One stream of warm peroxide vapour, 35 m³/h at about 65 °C and under 600 Pa, has to be split into four hoses. The splitter hangs in a lift-off head and must plug itself onto a fixed spout as the head comes down.

Datum: spout axis, and the underside of the flange at its foot. The spout is 67.6 mm across and 56 mm high. Its O-ring, 63 × 3 in a 63.4 mm groove, is centred 42 mm up. Four hose tails with M20 × 1.5 threads 9 mm long and 24 mm collars point up on a 23 mm radius, at 0, 90, 180 and 270 degrees. Four hanging stays meet the part 40 mm from the axis, midway between the tails and 71 mm up, each with an M4 screw. Small hoses stand 43 mm from the axis.

Quantity: 150 a year.

A sealing bore and four threads in hot vapour call for solid metal. At 150 a year I turn a cup from 6061-T6 bar in two chuckings, and drill and tap it in a jig.

The bore is 68 mm. That squeezes the O-ring to 2.3 mm, or 23%. The mouth starts 34 mm above datum and opens to 73 mm over its first 5 mm, so it gathers the 69.4 mm free ring and the head needs no exact aim. The ring ends up beyond that taper, on the straight bore.

The room inside is 32 mm deep, which leaves 10 mm above the spout for the vapour to turn into the hoses. The roof is 10 mm thick and takes the full 9 mm of hose thread. The stays' M4 holes enter the edge of this roof, between the tails, where they miss both the threads and the chamber. The outside is 80 mm, 3 mm clear of the small hoses.

The model, in build123d:

```python
"""Manifold. The origin is on the spout's axis at the mouth of the part, 34 mm above the datum."""

import math
from build123d import *

HALF = 272
CHASSIS_Z = 129
CHASSIS_T = 15
FLOOR_Z = CHASSIS_Z + CHASSIS_T
SHEET, THIN, THICK = 2, 1.5, 3  # aluminium sheet
CASING_Z = 400
INSIDE = HALF - SHEET
PARTITION_Z, PARTITION_T = CASING_Z, 6
PARTITION_TOP = PARTITION_Z + PARTITION_T
DECK_TOP = 912
DECK_T = 10
DECK_Z = DECK_TOP - DECK_T
UPRIGHT = 25
UPRIGHT_X = 120
UPRIGHT_Y = INSIDE - UPRIGHT / 2
SHELF_TOP = 703
SHELF_T = 4
SHELF_HALF = INSIDE - UPRIGHT
SHELF_Z = SHELF_TOP - SHELF_T
SOCKET_HALF = 112
SOCKET_Z = 200
SERVICE_Z = 812
SERVICE_HOLES = (160, 156)
CHAMBER_X, CHAMBER_Y, CHAMBER_T, CHAMBER_H = 176, 196, 4, PARTITION_Z - FLOOR_Z
CHAMBER_POST = (CHAMBER_X - UPRIGHT / 2, CHAMBER_Y - CHAMBER_T - UPRIGHT / 2)
WALL_ROWS = (40, CHAMBER_H / 2, CHAMBER_H - 40)
STRAP_X = 267.5
WELL_Z = 320
WELL_RIM_R = 190
RING_T = 1
VALVE_Y = 104
PIN_X = 7
PIN_Z = 176
FLAP_LEAN = 30
FLAP_SWING = 25
KNUCKLE_R = 2.05
STOP_D = 8
STOP_AT = 55
PURGE_Z = 276
PURGE_T = 25
PURGE_HOLES = 50
BRIDGE_Z = 499
BRIDGE_Y = 205
BLOWER_FLANGE = 4
INSULATOR_T = 6
BASE_T = 12
LID_T = 12
BASE_Z = SHELF_TOP + INSULATOR_T
BLOCK_Z = BASE_Z + BASE_T
BLOCK_H = 193
BOLT_R = 78.5
LID_Z = BLOCK_Z + BLOCK_H
FOOT_Z = LID_Z + LID_T
FOOT_T = 10
FOOT_BOLT_R = 58
MANIFOLD_Z, MANIFOLD_D, MANIFOLD_H, MANIFOLD_BORE, MANIFOLD_ROOF, MANIFOLD_LEAD = FOOT_Z + 34, 80, 42, 68, 10, 2.5
TAIL_R, TAIL_THREAD, STAY_TAP = 23, 20, 10
TRAY_H = 82
TRAY_POST = (-198, 229)
TRAY_TOP = SHELF_TOP + TRAY_H
PUMP_AT = (62, 182, 870)
PUMP_T = 28
RACE_R = 18
METER_X = -10
BRACKET_X = (-30, 30, 96)
SPLITTER_AT = (-62, 150)
SPLITTER_HOLES = 48
PANEL_X = -166
PANEL_HALF = 236
RAIL_Z, RAIL_Y, LANE_Z = (610, 496), ((-210, 210), (75, 210)), 553  # rails EN 60715 35 x 7.5
HOUSING = (440, 246, 85)
HOUSING_T = 1.8
HOUSING_SCREW = 9
TAPE_GAP = 2
BOARD_T, STANDOFF_L = 1.6, 10
DRIVER_HOLES = (100, 70)
DRIVER_Y = -150
SENSOR_Y = 260
SENSOR_Z = 310
SENSOR_HALF = 60
SENSOR_HOLES = (80, 36)
GLAND_Y = 232
GLAND_X = {"remote": 85, "cell": 108, "humidity": 131}
WALL = 4
COLLAR_FRONT = -160
LEDGE_Z = 997
LEDGE_SLOPE = 10
DOCK_Y = -284
HOOK_X = 80
HOOK_V = -85
KEEPER = (80, 50, 20)
KEEPER_POCKET = (52, 38, 14)
POST = (236, -225)
PILLAR_AT = 96
NECK_SCREW_R = 93
NECK_R = 105
NECK_Z = 1030
LUG_Z = 1137
HEAD_Z = 1196
NOZZLES = 4
SPIDER_Z = 1342
ROD_R = 117
LECTERN_Z = 93
LECTERN_FRONT = -400
LECTERN_BACK = -290
PRINTER_Z = 929
PRINTER_HOLES = 75
BADGE_Z = 817
DISH_DEPTH = 3
HATCH_Z, HATCH_CUT = 835, (120, 130)
LOCKER_Z = 462
LOCKER_CUT = (200, 220)
WEIGHT_Y = -300
UP, DOWN, LEFT, RIGHT, FRONT, REAR = (0, 0, 1), (0, 0, -1), (-1, 0, 0), (1, 0, 0), (0, -1, 0), (0, 1, 0)
BOTH = (1, -1)
HANG = (Align.CENTER, Align.CENTER, Align.MAX)


def polar(radius, degrees):
    return radius * math.cos(math.radians(degrees)), radius * math.sin(math.radians(degrees))


def spots(points, way=UP):
    """Places whose z axis points that way."""
    return [Plane(point, z_dir=way).location for point in points]


def four(x, y, z):
    return [(a * x, b * y, z) for a in BOTH for b in BOTH]


def ring(radius, z, count, first=0):
    return [(*polar(radius, first + 360 * k / count), z) for k in range(count)]


def opposed(places):
    """These places, then the same on the other side of the machine."""
    return [Rot(0, 0, turn) * place for turn in (0, 180) for place in places]


def corners_on(plane, size, z=0):
    return [plane.location * Pos(point) for point in four(size[0] / 2, size[1] / 2, z)]


def flap_plane(swing=0):
    """About the right flap's pin: x along the pin, y up the flap, z toward its seat."""
    return Plane((PIN_X, 0, PIN_Z), REAR, (polar(1, swing - FLAP_LEAN)[0], 0, polar(1, swing - FLAP_LEAN)[1]))


LEDGE = Plane((0, COLLAR_FRONT, LEDGE_Z), RIGHT, (0, *polar(1, 90 + LEDGE_SLOPE)))
PRINTER_FACE = Plane((0, LECTERN_FRONT + DISH_DEPTH, PRINTER_Z), RIGHT, FRONT)
BADGE_FACE = Plane((0, LECTERN_FRONT + DISH_DEPTH, BADGE_Z), RIGHT, FRONT)
HATCH_FACE = Plane((0, LECTERN_BACK, HATCH_Z), LEFT, REAR)
LOCKER_FACE = Plane((0, LECTERN_BACK, LOCKER_Z), LEFT, REAR)
DRIVER_FACE = Plane((PANEL_X + SHEET - STANDOFF_L, DRIVER_Y, RAIL_Z[1]), FRONT, LEFT)
SENSOR_FACE = Plane((0, SENSOR_Y, SENSOR_Z), RIGHT, REAR)
HOUSING_FACE = Plane((PANEL_X - TAPE_GAP, 0, LANE_Z), FRONT, LEFT)
SERVICE_FACE = Plane((0, HALF + SHEET, SERVICE_Z), LEFT, REAR)
PUMP_FACE = Plane((PUMP_AT[0], PUMP_AT[1] - PUMP_T / 2, PUMP_AT[2]), RIGHT, REAR)
PURGE_FACE = Plane((0, -VALVE_Y - SHEET, PURGE_Z), RIGHT, FRONT)
DELIVERY_Z = PUMP_AT[2] + RACE_R
BRACKET_Y = PUMP_FACE.origin.Y - SHEET
METER = Plane((METER_X, PUMP_FACE.origin.Y, DELIVERY_Z), RIGHT, REAR).location
QUARTERS = [Rot(0, 0, 90 * k) for k in range(4)]
STOP_X, _, STOP_Z = flap_plane(FLAP_SWING).from_local_coords((0, STOP_AT, KNUCKLE_R - STOP_D / 2))
LUG_R = NECK_R - SHEET - 0.4
TAIL_POINTS = ring(TAIL_R, MANIFOLD_Z + MANIFOLD_H, NOZZLES)
HOOKS = [LEDGE.location * Pos(side * HOOK_X, HOOK_V) for side in BOTH]
KEEPERS = [hook * Pos(0, KEEPER_POCKET[1] / 2 - 1, -WALL) for hook in HOOKS]
EIGHTHS = [turn * Rot(0, 0, 45) for turn in QUARTERS]
STAY_Z = MANIFOLD_Z + MANIFOLD_H - MANIFOLD_ROOF / 2
FIX = {
    "Post foot screw": ("ISO10642 M8x30", spots(four(*CHAMBER_POST, CHASSIS_Z), DOWN)),
    "Post top screw": ("ISO7380 M8x20", spots(four(*CHAMBER_POST, PARTITION_TOP))),
    "Wall screw": ("ISO10642 M4x12", opposed(spots([(side * CHAMBER_POST[0], CHAMBER_Y, FLOOR_Z + z) for side in BOTH for z in WALL_ROWS], REAR))),
    "Socket plate screw": ("ISO7380 M5x12", spots([(x, 250, FLOOR_Z + SHEET) for x in (-85, 85)])),
    "Well screw": ("ISO7380 M5x8", spots(ring(WELL_RIM_R - 9, PARTITION_TOP + THIN, 8, 22.5))),
    "Valve screw": ("ISO7380 M5x12", spots(four(109, 45, WELL_Z + THIN + RING_T))),
    "Stop rod screw": ("ISO7380 M4x10", opposed(spots([(side * STOP_X, VALVE_Y + SHEET, STOP_Z) for side in BOTH], REAR))),
    "Purge fan stud": ("STUD M4x35", corners_on(PURGE_FACE, (PURGE_HOLES, PURGE_HOLES), -SHEET)),
    "Purge fan nut": ("ISO10511 M4", corners_on(PURGE_FACE, (PURGE_HOLES, PURGE_HOLES), PURGE_T)),
    "Aeration fan screw": ("ISO7380 M6x12", spots(ring(38, BRIDGE_Z + THICK, 4, 45))),
    "Bridge screw": ("ISO7380 M5x10", spots(four(40, BRIDGE_Y + 20, PARTITION_TOP + THICK))),
    "Upright screw": ("ISO4762 M6x20", spots(four(UPRIGHT_X, UPRIGHT_Y, PARTITION_Z), DOWN)),
    "Deck screw": ("ISO10642 M6x20", spots(four(UPRIGHT_X, UPRIGHT_Y, DECK_TOP))),
    "Shelf screw": ("ISO7380 M6x16", opposed(spots([(side * UPRIGHT_X, SHELF_HALF - SHELF_T, SHELF_Z - 18) for side in BOTH], FRONT))),
    "Block screw": ("ISO4762 M6x30", spots(ring(BOLT_R, SHELF_Z, 6, 30), DOWN)),
    "Lid screw": ("ISO4762 M6x25", spots(ring(BOLT_R, LID_Z + LID_T, 6, 30))),
    "Manifold screw": ("ISO4762 M5x16", spots(ring(FOOT_BOLT_R, FOOT_Z + FOOT_T, 6, 30))),
    "Stay screw": ("ISO7380 M4x8", [turn * spots([(MANIFOLD_D / 2 + SHEET, 0, STAY_Z)], RIGHT)[0] for turn in EIGHTHS]),
    "Blower screw": ("ISO4762 M4x20", spots([(x, side * 41, SHELF_Z - BLOWER_FLANGE) for x in (-28, 18) for side in BOTH], DOWN)),
    "Panel screw": ("ISO7380 M5x8", spots([(PANEL_X + 17, side * (PANEL_HALF - 10), PARTITION_TOP + SHEET) for side in BOTH])),
    "Tank screw": ("ISO7380 M4x12", spots([(TRAY_POST[0], side * TRAY_POST[1], TRAY_TOP + THIN) for side in BOTH])),
    "Tray post screw": ("ISO7380 M4x16", spots([(TRAY_POST[0], side * TRAY_POST[1], SHELF_Z - SHEET) for side in BOTH], DOWN)),
    "Housing screw": ("ISO7380 M4x8", [HOUSING_FACE.location * Pos(k * (HOUSING[0] / 2 + HOUSING_SCREW) / 3, side * (HOUSING[1] / 2 + HOUSING_SCREW), HOUSING_T) for k in (-3, -1, 1, 3) for side in BOTH]
                      + [HOUSING_FACE.location * Pos(side * (HOUSING[0] / 2 + HOUSING_SCREW), 0, HOUSING_T) for side in BOTH]),
    "Rail screw": ("ISO7380 M4x8", spots([(PANEL_X - 1, y, z) for z, ends in zip(RAIL_Z, RAIL_Y) for y in (ends[0] + 10, ends[1] - 10)], LEFT)),
    "Driver board screw": ("ISO7380 M3x8", corners_on(DRIVER_FACE, DRIVER_HOLES, BOARD_T)),
    "Sensor board screw": ("ISO7380 M3x8", corners_on(SENSOR_FACE, SENSOR_HOLES, BOARD_T)),
    "Sensor screw": ("ISO7380 M5x8", spots([(side * (SENSOR_HALF + 13), HALF, SENSOR_Z) for side in BOTH], REAR)),
    "Bracket screw": ("ISO7380 M5x8", spots([(x, BRACKET_Y - 15, DECK_Z - SHEET) for x in (BRACKET_X[0] + 14, BRACKET_X[2] - 14)], DOWN)),
    "Splitter screw": ("ISO7380 M4x10", spots([(SPLITTER_AT[0] + side * SPLITTER_HOLES / 2, SPLITTER_AT[1], DECK_Z - 4) for side in BOTH], DOWN)),
    "Meter screw": ("ISO7380 M3x8", [METER * Pos(side * 9, 11, -SHEET) * Rot(180, 0, 0) for side in BOTH]),
    "Service screw": ("ISO7380 M4x8", corners_on(SERVICE_FACE, SERVICE_HOLES, THIN)),
    "Pump screw": ("ISO4762 M4x35", [PUMP_FACE.location * Pos(x, y, PUMP_T) for x, y in ((25, -19), (-25, 25))]),
    "Pillar foot screw": ("ISO7380 M6x20", spots(four(PILLAR_AT, PILLAR_AT, DECK_Z), DOWN)),
    "Pillar top screw": ("ISO7380 M6x16", spots(four(PILLAR_AT, PILLAR_AT, NECK_Z))),
    "Neck screw": ("ISO7380 M5x8", spots(ring(NECK_SCREW_R, NECK_Z + SHEET, 4, 45))),
    "Cover screw": ("ISO7380 M5x16", spots(four(200, 150, DECK_Z), DOWN)),
    "Collar screw": ("ISO7380 M5x16", spots(four(128, 70, DECK_Z), DOWN)),
    "Keeper screw": ("ISO10642 M4x16", [keeper * Pos(side * (KEEPER[0] / 2 - 7), 0, WALL) for keeper in KEEPERS for side in BOTH]),
    "Handle washer": ("ISO7089 M12", spots([(side * POST[0], POST[1], DECK_Z) for side in BOTH], DOWN)),
    "Handle bolt": ("ISO4017 M12x35", spots([(side * POST[0], POST[1], DECK_Z - 2.5) for side in BOTH], DOWN)),
    "Casing screw": ("ISO7380 M5x12", opposed(spots([(side * UPRIGHT_X, HALF, z) for side in BOTH for z in (465, 865)], REAR))),
    "Dock screw": ("ISO7380 M5x25", spots([(side * UPRIGHT_X, DOCK_Y - 1, z) for side in BOTH for z in (520, 810)], FRONT)),
    "Rear screw": ("ISO7380 M5x16", spots([(side * UPRIGHT_X, HALF + SHEET, z) for side in BOTH for z in (520, 810)], REAR)),
    "Rear foot screw": ("ISO7380 M5x8", spots([(side * (SOCKET_HALF - 12), HALF + SHEET, SOCKET_Z) for side in BOTH], REAR)),
    "Strap screw": ("ISO7380 M5x12", opposed(spots([(STRAP_X + SHEET, side * 18, CHASSIS_Z + CHASSIS_T / 2) for side in BOTH], RIGHT))),
    "Lug screw": ("ISO7380 M4x8", [turn * spots([(NECK_R, 0, LUG_Z)], RIGHT)[0] for turn in QUARTERS + EIGHTHS]),
    "Head screw": ("ISO7380 M5x10", spots(ring(136, HEAD_Z - 2 * SHEET, 4), DOWN)),
    "Rod foot screw": ("ISO7380 M4x12", spots(ring(ROD_R, HEAD_Z - 2 * SHEET, 4, 45), DOWN)),
    "Rod top screw": ("ISO7380 M4x10", spots(ring(ROD_R, SPIDER_Z + THICK, 4, 45))),
    "Head fan screw": ("ISO7380 M4x10", spots(ring(29, SPIDER_Z + THICK, 4, 45))),
    "Hook screw": ("TAPPING 4.2x13", [hook * Pos(side * 10, 15, WALL) for hook in HOOKS for side in BOTH]),
    "Printer screw": ("ISO7380 M3x8", corners_on(PRINTER_FACE, (PRINTER_HOLES, PRINTER_HOLES), 3)),
    "Hatch screw": ("ISO7380 M3x6", [corner for face, cut in ((HATCH_FACE, HATCH_CUT), (LOCKER_FACE, LOCKER_CUT)) for corner in corners_on(face, (cut[0] + 18, cut[1] + 18), THIN)]),
    "Weight screw": ("ISO10642 M4x12", spots([(side * 70, WEIGHT_Y, LECTERN_Z) for side in BOTH], DOWN)),
    "Badge nut": ("ISO10511 M4", spots([(side * 25, BADGE_FACE.origin.Y + WALL, BADGE_Z) for side in BOTH], REAR)),
    "Earth stud": ("STUD M5x16", spots([(PANEL_X + SHEET, 195, LANE_Z)], LEFT) + spots([(PANEL_X, 205, 664)], RIGHT) + spots([(-25, 250, FLOOR_Z), (-NECK_SCREW_R, 0, NECK_Z)])
                   + opposed(spots([(141, HALF, 620)], FRONT))),
    "Rear earth stud": ("STUD M5x16", spots([(0, HALF + SHEET, 620)], FRONT)),
    "Earth screw": ("ISO7380 M5x8", spots([(25, 222, FLOOR_Z)]) + spots([(-100, -215, DECK_Z)], DOWN)),
    "Mains gland": ("GLAND M16", spots([(-85, 226, PARTITION_TOP)])),
    "Signal gland": ("GLAND M12", spots([(x, GLAND_Y, PARTITION_TOP) for x in GLAND_X.values()] + [(-152, -138, PARTITION_TOP), (-122, 218, PARTITION_TOP)])),
    "Bumper": ("FOOT 20x8", spots([(side * 100, -CHAMBER_Y, FLOOR_Z + 22) for side in BOTH], REAR)),
}
FIX["Earth nut"] = ("ISO10511 M5", [stud * Pos(0, 0, SHEET) for name in ("Earth stud", "Rear earth stud") for stud in FIX[name][1]])
FIX |= {  # pressed into the far face of the sheet that a screw reaches
    name: (standard, [place * Pos(0, 0, -grip) * Rot(180, 0, 0) for place in FIX[screw][1]]) for name, standard, screw, grip in [
        ("Valve nut", "CLINCH M5", "Valve screw", RING_T + 2 * THIN + SHEET),
        ("Service nut", "CLINCH M4", "Service screw", THIN + SHEET),
        ("Rail nut", "CLINCH M4", "Rail screw", 1 + SHEET),
        ("Sensor nut", "CLINCH M5", "Sensor screw", SHEET + THIN),
        ("Pump nut", "CLINCH M4", "Pump screw", PUMP_T + SHEET),
        ("Rear foot nut", "CLINCH M5", "Rear foot screw", 2 * SHEET),
        ("Lug nut", "CLINCH M4", "Lug screw", NECK_R - LUG_R + SHEET)]}
FIX |= {  # set into a shell or sheet under the screw
    name: (standard, [place * Pos(0, 0, -grip) for place in FIX[screw][1]]) for name, standard, screw, grip in [
        ("Cover insert", "INSERT M5x6", "Cover screw", DECK_T),
        ("Collar insert", "INSERT M5x6", "Collar screw", DECK_T),
        ("Head insert", "INSERT M5x6", "Head screw", 2 * SHEET),
        ("Printer insert", "INSERT M3x4", "Printer screw", 3),
        ("Hatch insert", "INSERT M3x4", "Hatch screw", THIN),
        ("Housing standoff", "STANDOFF M4x4", "Housing screw", HOUSING_T + TAPE_GAP + SHEET),
        ("Driver standoff", "STANDOFF M3x10", "Driver board screw", BOARD_T + STANDOFF_L),
        ("Sensor standoff", "STANDOFF M3x10", "Sensor board screw", BOARD_T + STANDOFF_L)]}


def places(*names):
    return [place for name in names for place in FIX[name][1]]


def outline(corners, plane=Plane.XY, inset=0):
    """A sketch through corners (u, v) or (u, v, radius), drawn in by inset."""
    with BuildSketch() as sketch:
        Polygon(*[corner[:2] for corner in corners], align=None)
        for corner in corners:
            if corner[2:] and corner[2]:
                fillet(sketch.vertices().sort_by_distance((*corner[:2], 0))[0], corner[2])
        if inset:
            offset(amount=-inset, kind=Kind.INTERSECTION)
    return plane * sketch.sketch


def holes(where, diameter, depth=12):
    """Holes from just above each place, down its z axis."""
    with Locations(*[place * Pos(0, 0, 1) for place in where]):
        Cylinder(diameter / 2, depth + 1, align=HANG, mode=Mode.SUBTRACT)


STAY_TAPS = [Pos(0, 0, -MANIFOLD_Z) * place * Pos(0, 0, -SHEET) for place in places("Stay screw")]

out, bore, room = MANIFOLD_D / 2, MANIFOLD_BORE / 2, MANIFOLD_H - MANIFOLD_ROOF
with BuildPart() as manifold:
    revolve(outline([(bore, 2 * MANIFOLD_LEAD), (bore + MANIFOLD_LEAD, 0), (out, 0), (out, MANIFOLD_H, 1), (0, MANIFOLD_H), (0, room), (bore, room)], Plane.XZ), Axis.Z)
    holes([Pos(0, 0, -MANIFOLD_Z) * place for place in spots(TAIL_POINTS)], TAIL_THREAD, MANIFOLD_ROOF)
    holes(STAY_TAPS, 4, STAY_TAP)

result = manifold.part
```
